This part carries a row of nine plastic tool-holder sockets between the two posts of a floor rack. We need 4,000 a year.

Measure from where the middle socket's axis meets the plane the sockets stand on. That plane faces forward and up at 45°.

- **Sockets:** 107 mm apart. Each has an 88 mm collar on the plane, a 54 mm spigot reaching 46 mm below it, and bosses for two 4.8 mm screws from below, 38 mm up and down the slope.
- **Posts:** flat webs 980 mm apart that spring in slightly. Each has two M8 weld nuts, 20 mm below the plane and 30 mm up and down the slope.
- **Load:** 785 N of weight, evenly spread, centred 110 mm above the plane along the socket axes.
- **Room:** cutters below start 108 mm down the slope.

Coolant drips on it. It must be exchangeable on site with hand tools, and weigh at most 4 kg.

The load hangs ahead of the post bolts, so the rail must resist twist as well as bending. It is a tray of 2 mm S235, laser-cut, folded and powder-coated against coolant. It weighs 3.6 kg; 3 mm sheet would bring about 5.3 kg.

The 62 mm flanges carry the bending, 785 × 0.979 / 8 = 96 N m. The load's lever is (110 + 20) × sin 45° = 92 mm, so each end takes 785 × 92 / 2 = 36 N m of twist. An open channel twists easily, so four welded corners join flanges and end tabs. I estimate 110 MPa near the bolts, still to be tested.

Two 9 mm slots in each tab stand plumb on the tilted rail. They drop over started bolts, set the tilt before tightening, and come free after a 28 mm lift. At 979 mm long, the rail has 0.5 mm at each end for coat and folding.

The 54.6 mm holes clear the spigots by 0.3 mm all round before coating.

The model, in FreeCAD:

```python
"""Rail. Tray with welded corners. The slots in its end tabs stand plumb, and drop over four started bolts.

Drawn untilted: the plane the sockets stand on is level at z = 0, and +y points up the slope.
The slots therefore lean 45 degrees here, and stand plumb once the rail is tilted.
"""

import FreeCAD as App
import Part
from FreeCAD import Vector
from math import cos, radians, sin

SHEET = 2
RELIEF_R, CORNER_R = 1, 2
NOTCH = 2 * SHEET + 1.2  # a relief reaches past the bend
SEAM = SHEET + 0.2  # a tray's walls stop short of each corner, and the weld lies sunk between their edges
SPAN = 980
TILT = 45
RAIL_PLAY = 0.5  # at each end, for coat and folding; the bolts draw the webs in by what is left
RAIL_L, RAIL_W, RAIL_D = SPAN - 2 * RAIL_PLAY, 130, 62
RAIL_TAB, RAIL_BOLTS, RAIL_BOLT_DROP, SLOT_W = 36, (-30, 30), 20, 9
SOCKETS, SOCKET_PITCH = 9, 107
SOCKET_HOLE, SCREW_HOLE, SCREW_YS = 54.6, 5.5, (-38, 38)  # with room for the coat
SOCKET_XS = [(i - (SOCKETS - 1) / 2) * SOCKET_PITCH for i in range(SOCKETS)]


def polar(length, angle):
    """Vector in the YZ plane, its angle taken from +y."""
    return Vector(0, length * cos(radians(angle)), length * sin(radians(angle)))


def channel(width, depth, length):
    """Channel along x by its outside sizes, legs down, its face at z = 0."""
    outer, inner = 2 * SHEET, SHEET  # bend radii
    x = width / 2
    right = Vector(0, x - outer, -outer)  # bend centres
    left = Vector(0, outer - x, -outer)
    foot = Vector(0, 0, outer - depth)

    def bend(centre, radius, start, end):
        return Part.Arc(*[centre + polar(radius, a) for a in (start, (start + end) / 2, end)]).toShape()

    def line(a, b):
        return Part.LineSegment(a, b).toShape()

    left_out, left_in = left + polar(outer, 180), left + polar(inner, 180)
    right_out, right_in = right + polar(outer, 0), right + polar(inner, 0)
    section = Part.Wire([
        line(left_out + foot, left_out),
        bend(left, outer, 180, 90),
        line(left + polar(outer, 90), right + polar(outer, 90)),
        bend(right, outer, 90, 0),
        line(right_out, right_out + foot),
        line(right_out + foot, right_in + foot),
        line(right_in + foot, right_in),
        bend(right, inner, 0, 90),
        line(right + polar(inner, 90), left + polar(inner, 90)),
        bend(left, inner, 90, 180),
        line(left_in, left_in + foot),
        line(left_in + foot, left_out + foot),
    ])
    section.translate(Vector(-length / 2, 0, 0))
    return Part.Face(section).extrude(Vector(length, 0, 0))


def flange_corners(part):
    """The free corners of the flanges that hang from a face at z = 0."""
    return [e for e in part.Edges if round(e.Length, 3) == SHEET and e.CenterOfMass.z < -NOTCH - CORNER_R]


def tray(length, width, depth, tab):
    """Channel along x, its face at z = 0, with a tab folded down at each end and closed corners."""
    tabs = channel(length, tab, width - 2 * NOTCH).rotated(Vector(0, 0, 0), Vector(0, 0, 1), 90)
    part = channel(width, depth, length - 2 * NOTCH).fuse(tabs).removeSplitter()
    reliefs = [
        e for e in part.Edges
        if abs(abs(e.CenterOfMass.x) - (length / 2 - NOTCH)) < 0.01
        and abs(abs(e.CenterOfMass.y) - (width / 2 - NOTCH)) < 0.01
    ]
    part = part.makeFillet(RELIEF_R, reliefs)
    hanging = [
        Part.makeBox(length - 2 * SEAM, SHEET, depth - NOTCH, Vector(SEAM - length / 2, y, -depth))
        for y in (-width / 2, width / 2 - SHEET)
    ]
    hanging += [
        Part.makeBox(SHEET, width - 2 * SEAM, tab - NOTCH, Vector(x, SEAM - width / 2, -tab))
        for x in (-length / 2, length / 2 - SHEET)
    ]
    part = part.multiFuse(hanging).removeSplitter()
    return part.makeFillet(CORNER_R, flange_corners(part))


def slot(y):
    """Slot along the whole rail, from a bolt down past the edge of the tabs."""
    bolt = Vector(-RAIL_L / 2 - SHEET, y, -RAIL_BOLT_DROP)
    along = polar(RAIL_TAB, 90 - TILT)
    side = polar(SLOT_W / 2, 180 - TILT)
    end = Part.Arc(bolt + side, bolt + polar(SLOT_W / 2, 90 - TILT), bolt - side).toShape()
    sides = Part.makePolygon([bolt - side, bolt - side - along, bolt + side - along, bolt + side])
    return Part.Face(Part.Wire([end] + sides.Edges)).extrude(Vector(RAIL_L + 2 * SHEET, 0, 0))


def hole(diameter, x, y):
    return Part.makeCylinder(diameter / 2, 3 * SHEET, Vector(x, y, -2 * SHEET))


rail = tray(RAIL_L, RAIL_W, RAIL_D, RAIL_TAB)
rail = rail.cut([slot(y) for y in RAIL_BOLTS])
mouths = [
    e for e in rail.Edges
    if round(e.Length, 3) == SHEET
    and abs(e.CenterOfMass.z + RAIL_TAB) < 0.01
    and abs(e.CenterOfMass.y) < RAIL_W / 2 - NOTCH
]
rail = rail.makeFillet(CORNER_R, mouths)
holes = [hole(SOCKET_HOLE, x, 0) for x in SOCKET_XS]
holes += [hole(SCREW_HOLE, x, y) for x in SOCKET_XS for y in SCREW_YS]
rail = rail.cut(holes)

result = rail
Part.show(result)
```
